A headrest is carried by a short double link, one bar on each side of two 20 mm tongues whose hinge centres lie 67 mm apart. Design one bar that serves on both sides; 300 a year. At each hinge an M8 clamp lever goes in from one side and has to find its thread in the opposite bar; the two levers enter from opposite sides. Each tongue has a 4 mm pin, 10.5 mm from the hinge toward the other hinge, which should limit the swing to 20 degrees either way. On one side a toothed plate 32 mm across sits at each hinge, with two 4 mm drive pins, 6 mm long, 10.5 mm from the centre and square to the bar. It passes on up to 30 N m from the patient's head.

The two levers enter from opposite sides, so each bar needs one thread and one clear hole. I put M8 at one end and 8.2 mm at the other; the second bar is the same part turned end for end.

It is milled from 10 mm 6061-T6 plate, which gives M8 eight turns of thread. The bar is 32 mm wide with round ends, to match the toothed plates. Curved slots, 4.2 mm wide, face each other between the hinges, and their ends stop the pins at 20 degrees. The weakest section runs through a hinge hole and the drive pins' holes beside it: 30 N m over 1,290 mm³ is 23 MPa.

Four blind holes, 3.96 mm and 7 mm deep, take the drive pins as a press fit. Both bars get them, though only one uses them, so there is just one part to make and stock.

The part in CadQuery (millimetres):

```python
"""Head link. Tapped at the origin, clear at the far end; the pair lies head to tail."""

import math
import cadquery as cq

SIDES = (-1, 1)
HEAD_JOINTS, HEAD_SWING, HINGE_HOLE = ((-800, -40), (-860, -10)), 20, 8.2
HEAD_LINK_R = 16
HEAD_LINK_T = 10
STOP_PIN_D = 4
STOP_PIN_R = 10.5
ROSETTE_PIN = (4, 6)
ROSETTE_SEAT = 3.96


def polar(radius, angle, centre=(0, 0)):
    return centre[0] + radius * math.cos(math.radians(angle)), centre[1] + radius * math.sin(math.radians(angle))


def arc_slot(radius, start, end, width):
    inner, outer, middle = radius - width / 2, radius + width / 2, (start + end) / 2
    return (
        cq.Workplane("XY")
        .moveTo(*polar(outer, start))
        .threePointArc(polar(outer, middle), polar(outer, end))
        .threePointArc(polar(width / 2, end + 90, polar(radius, end)), polar(inner, end))
        .threePointArc(polar(inner, middle), polar(inner, start))
        .threePointArc(polar(width / 2, start - 90, polar(radius, start)), polar(outer, start))
        .close()
    )


HEAD_LINK_L = math.dist(*HEAD_JOINTS)


def rosette_pins(centre):
    return [(centre[0], centre[1] + side * STOP_PIN_R) for side in SIDES]


stop_slot = arc_slot(
    STOP_PIN_R, 180 - HEAD_SWING + 0.5, 180 + HEAD_SWING - 0.5, STOP_PIN_D + 0.2
).extrude(HEAD_LINK_T)

link = (
    cq.Workplane("XY")
    .center(HEAD_LINK_L / 2, 0)
    .slot2D(HEAD_LINK_L + 2 * HEAD_LINK_R, 2 * HEAD_LINK_R)
    .extrude(HEAD_LINK_T)
    .cut(stop_slot.translate((HEAD_LINK_L, 0, 0)))
    .cut(stop_slot.rotate((0, 0, 0), (0, 0, 1), 180))
)
link = (
    link.faces(">Z")
    .workplane(origin=(0, 0, HEAD_LINK_T))
    .tag("top")
    .hole(8)
    .workplaneFromTagged("top")
    .pushPoints([(HEAD_LINK_L, 0)])
    .hole(HINGE_HOLE)
    .workplaneFromTagged("top")
    .pushPoints(rosette_pins((0, 0)) + rosette_pins((HEAD_LINK_L, 0)))
    .hole(ROSETTE_SEAT, ROSETTE_PIN[1] + 1)
)

result = link
```
